The robot's swivel caster is too short to reach its deck, so something has to join them. Take the swivel axis at the top of the caster's plate as datum, x forward. The plate is 20 wide, with M3 holes at x ±12.5. The deck's underside is at z 23 and flat back to x −24. Two M3 studs hang 8 mm below it at x 30.5 and 39, on the centre line.

Motor encoders stand 12.2 either side of centre around x −4. Wires drop through the deck between x −20 and −10 and spread to both sides behind that. The roller touches the floor 8 mm behind or ahead of the swivel, depending on travel, and a leaning hand puts 50 N through it. It's for dry indoor use, 2,000 a year.

A strip of 2 mm 5052-H32, laser-cut and folded to a Z, spans the 23 mm step in one piece. It is 20 wide, like the caster's plate, and leaves 2.2 mm to each encoder.

Hung from the studs alone, the foot would load the upright web with 50 × 29.5 = 1,475 N mm. On a section of 20 × 2²/6 = 13.3 mm³ that is 111 MPa, with more than 1 mm of spring. So I turn up a rear leg at x −22.5 that bears on the deck. The foot then spans 44 mm between leg and web. It sees at most 550 N mm of bending, with the roller swung to the side, or 49 MPa even across a 3.2 mm screw hole.

The leg stands behind the wires and is only 10 wide, so they can pass on both sides. Black anodising finishes the piece.

The model, in CadQuery:

```python
"""Caster bracket. A Z that reaches down between the motors, with a rear leg that bears on the deck; origin on the caster's plate"""

import cadquery as cq
from cadquery.selectors import NearestToPointSelector as Near

SHEET, BEND_R = 2, 2
M3_CLEAR = 3.2
DECK_Z = 53
CASTER_H = 28
CASTER_PITCH = 25
Z_WIDTH, Z_FOOT, Z_WEB, Z_TOP, Z_CORNER, Z_HOLES = 20, -17.5, 21.5, 44, 3, (30.5, 39)  # along x from the swivel
PROP_X, PROP_W = -22.5, 10

Z_RISE = DECK_Z - SHEET - CASTER_H

web_rear, web_front = Z_WEB - SHEET / 2, Z_WEB + SHEET / 2
prop_rear, prop_front = PROP_X - SHEET / 2, PROP_X + SHEET / 2

bracket = (
    cq.Workplane("XZ")
    .polyline([
        (Z_FOOT, 0),
        (web_front, 0),
        (web_front, Z_RISE - SHEET),
        (Z_TOP, Z_RISE - SHEET),
        (Z_TOP, Z_RISE),
        (web_rear, Z_RISE),
        (web_rear, SHEET),
        (Z_FOOT, SHEET),
    ])
    .close()
    .extrude(Z_WIDTH / 2, both=True)
    .edges("|Z and (<X or >X)")
    .fillet(Z_CORNER)
    .edges(Near((web_front, 0, 0)) + Near((web_rear, 0, Z_RISE)))
    .fillet(BEND_R + SHEET)
    .edges(Near((web_rear, 0, SHEET)) + Near((web_front, 0, Z_RISE - SHEET)))
    .fillet(BEND_R)
)

prop = (
    cq.Workplane("XZ")
    .polyline([
        (prop_rear, Z_RISE),
        (prop_rear, 0),
        (Z_FOOT, 0),
        (Z_FOOT, SHEET),
        (prop_front, SHEET),
        (prop_front, Z_RISE),
    ])
    .close()
    .extrude(PROP_W / 2, both=True)
    .edges(Near((prop_rear, 0, 0)))
    .fillet(BEND_R + SHEET)
    .edges(Near((prop_front, 0, SHEET)))
    .fillet(BEND_R)
)

holes = (
    cq.Workplane("XY")
    .pushPoints([(x, 0) for x in (-CASTER_PITCH / 2, CASTER_PITCH / 2, *Z_HOLES)])
    .circle(M3_CLEAR / 2)
    .extrude(Z_RISE)
)

result = bracket.union(prop).cut(holes)
```
